This body joins a plant gripper's parts to its carriage, whose flat face has M4 threads at 0 and 28 mm height on the centre line; a motor flange starts at 38 mm, and the tray lies 167 mm below zero. A 20 mm air cylinder stands 19 mm ahead of the face, on a block screwed from behind at −73 mm, ±8.5 mm; a 27.9 mm wide stirrup is screwed from the sides at −127 mm, 20 mm ahead on the left and 10 mm on the right; and a 4 mm peg, which stops the needle head from turning, runs from −102.5 to −142.5 mm on the centre line. Pushing takes 121 N at 36 mm from the face, neighbours close up to 33.5 mm pitch in fertiliser spray, and 240 are needed a year.

Parts fasten to a back and to two sides, so a folded channel holds them all. It is 1.5 mm stainless 304, laser cut and folded, light and safe in fertiliser.

At 31 mm wide it is 28 mm inside, which fits the stirrup. Packed neighbours stand 2.5 mm apart. The side screws' heads are 1.65 mm high and pass because left and right are staggered.

The sides are 33 mm deep round the cylinder and taper to 14 mm at both ends. Two oval windows in each side save 11 g. At a window, 121 N × 36 mm on about 590 mm³ gives 7 MPa.

The back itself guides the peg, in a slot 4.3 mm wide with 2 mm to spare at each end of the stroke. Screw holes are drilled after folding, so that they line up across the bends.

CAD program (FreeCAD, mm):

```python
"""Gripper channel: x across, y up, z forward from the carriage's face. y = 0 lies 20 mm below the brief's zero, which is the lower M4 thread."""

import FreeCAD as App
import Part
from FreeCAD import Vector

THIN_T = 1.5
CHANNEL_W, CHANNEL_D, CHANNEL_FIX = 31, 33, (48, 20)
CHANNEL_LOW, CHANNEL_HEEL, CHANNEL_KNEE, CHANNEL_TOP = -130, -112, 36, 56
WINDOW, WINDOW_Z = (24, 11), (12, -22)
CYLINDER_OUT, SHOULDER_Z, STROKE = 19, -48, 40  # axis ahead of the carriage plate
ROD_OUT = 22
BLOCK_T = 10
BLOCK_FIX = 8.5
HEAD_CAP_T = 3
ROD_NUT_T = 3
HEAD_Z = SHOULDER_Z - ROD_OUT - ROD_NUT_T - HEAD_CAP_T
PEG_D = 4
PEG_DROP = 6.5
PEG_PLAY = 0.3
EYELET_DROP = 64
NEEDLE_HEAD_T = 1.2
PIVOT_Z = HEAD_Z - NEEDLE_HEAD_T - 0.2
SLEEVE_L = 8
STIRRUP_FIX_Y = (-1, 9)
STIRRUP_FIX_Z = 31
STIRRUP_Z = PIVOT_Z - EYELET_DROP + (SLEEVE_L - THIN_T) / 2
ACROSS = Vector(1, 0, 0)
BACK = Vector(0, 1, 0)
UP = Vector(0, 0, 1)
DOWN = Vector(0, 0, -1)
BOTH = (-1, 1)
CLEARANCE = {3: 3.4, 4: 4.5, 5: 5.5, 6: 6.6, 8: 9, 12: 13}


def clear(m, at, along, depth):
    """Clearance holes for screws of size m."""
    return [Part.makeCylinder(CLEARANCE[m] / 2, depth, Vector(*p), along) for p in at]


GRIPPER_CHANNEL_HOLES = [
    *clear(4, [(0, y, THIN_T) for y in CHANNEL_FIX], DOWN, THIN_T),
    *clear(3, [(a * BLOCK_FIX, SHOULDER_Z - BLOCK_T / 2, 0) for a in BOTH], UP, THIN_T)]
for a, y in zip(BOTH, STIRRUP_FIX_Y):
    GRIPPER_CHANNEL_HOLES += clear(3, [(a * CHANNEL_W / 2, STIRRUP_Z + STIRRUP_FIX_Z, CYLINDER_OUT - y)], Vector(-a, 0, 0), THIN_T)


def slot(centre, along, across, spacing, d, depth):
    """A round-ended slot, spacing between the centres of its ends, extruded by the vector depth."""
    r = d / 2
    p, q = centre + along * (spacing / 2), centre - along * (spacing / 2)
    side = across * r
    wire = Part.Wire([
        Part.Arc(p + side, p + along * r, p - side).toShape(),
        Part.LineSegment(p - side, q - side).toShape(),
        Part.Arc(q - side, q - along * r, q + side).toShape(),
        Part.LineSegment(q + side, p + side).toShape()])
    return Part.Face(wire).extrude(depth)


def trough(width, low, top, floor, deep, r):
    """A block along y with its two lower edges rounded."""
    block = Part.makeBox(width, top - low, deep - floor, Vector(-width / 2, low, floor))
    edges = [e for e in block.Edges if abs(e.CenterOfMass.z - floor) < 1e-6 and abs(e.CenterOfMass.x) > 1e-6]
    return block.makeFillet(r, edges)


def channel(width, outline, holes, windows=()):
    """A folded channel on the carriage's face; outline is the edge of its flanges, (height, depth) from bottom to top."""
    low, top, deep = outline[0][0], outline[-1][0], max(z for _, z in outline)
    outer = trough(width, low - 1, top + 1, 0, deep + 1, 2 * THIN_T)
    inner = trough(width - 2 * THIN_T, low - 2, top + 2, THIN_T, deep + 2, THIN_T)
    sheet = outer.cut(inner)

    points = [Vector(-width, y, z) for y, z in [(top, -1), *outline[::-1], (low, -1), (top, -1)]]
    side = Part.Face(Part.makePolygon(points)).extrude(ACROSS * (2 * width))
    corners = [e for e in side.Edges if abs(e.CenterOfMass.x) < 1e-6 and e.CenterOfMass.z > 0]
    side = side.makeFillet(5, corners)

    length, d = WINDOW
    cuts = [slot(Vector(-width, y, CYLINDER_OUT), BACK, UP, length - d, d, ACROSS * (2 * width)) for y in windows]
    return sheet.common(side).cut(cuts + holes)


piece = channel(
    CHANNEL_W,
    [(CHANNEL_LOW, 14), (CHANNEL_HEEL, CHANNEL_D), (CHANNEL_KNEE, CHANNEL_D), (CHANNEL_TOP, 14)],
    GRIPPER_CHANNEL_HOLES, WINDOW_Z)
peg_slot = slot(Vector(0, HEAD_Z - PEG_DROP - STROKE / 2, 0), BACK, ACROSS, STROKE + 4, PEG_D + PEG_PLAY, UP * THIN_T)

result = piece.cut(peg_slot).removeSplitter()
Part.show(result)
```
